- Holds a gear on the end of a motor's shaft. One design serves two places in a milling machine, so 12 are needed a year.
- Vertical feed: the gear slides by hand onto a 35 mm shaft and must be pressed against a shoulder with about 40 kN. Its seat stands 1 mm beyond the shaft's end, in a recess 64 mm across and 21 mm deep.
- Spindle motor: the gear is shrunk onto a 48 mm shaft, and its 74 mm hub ends flush with it. The hub's keyway reaches 27.8 mm from the axis. This shaft turns at up to 6,000 rpm.
- Both shafts have an M12 centre thread, 34 mm deep.
- Both places are wet with gear oil.

Two gears with different bores need the same thing, a flat disc under one central screw, so one turned size does for both.

- **Diameter, 62 mm:** it enters the 64 mm recess with 1 mm all round, and on the spindle motor it still bears outside the keyway, which ends at a radius of 27.8 mm.
- **Thickness, 6 mm:** with the 12 mm screw head this makes 18 mm, inside the 21 mm recess.
- **Clamping:** an M12 screw at 100 N·m gives 100 / (0.2 × 0.012 m) = 42 kN. The 1 mm gap over the feed motor's shaft sends that force into the gear.
- **Material:** fully plastic bending over the 35 mm bore needs 42,000 N × 9.3 mm / 2π / 216 mm³ = 290 MPa, more than mild steel has, so it is C45.
- **Hole, 13.5 mm:** the plate may sit 0.75 mm off centre. At 6,000 rpm that is 0.135 kg × 0.00075 m × 628² = 40 N, which needs no balancing.

The edges have 0.5 mm chamfers.

The model, in CadQuery:

```python
"""Shaft end plate."""

import cadquery as cq

CLEARANCE = {4: 4.5, 5: 5.5, 6: 6.6, 8: 9, 10: 11, 12: 13.5, 16: 17.5, 20: 22, 24: 26}
END_PLATE = (62, 6)


def make_ring(hole, outside, high, lead=0):
    ring = cq.Workplane("XY").circle(outside / 2).circle(hole / 2).extrude(high)
    return ring.edges("%CIRCLE").chamfer(lead) if lead else ring


result = make_ring(CLEARANCE[12], *END_PLATE, 0.5)
```
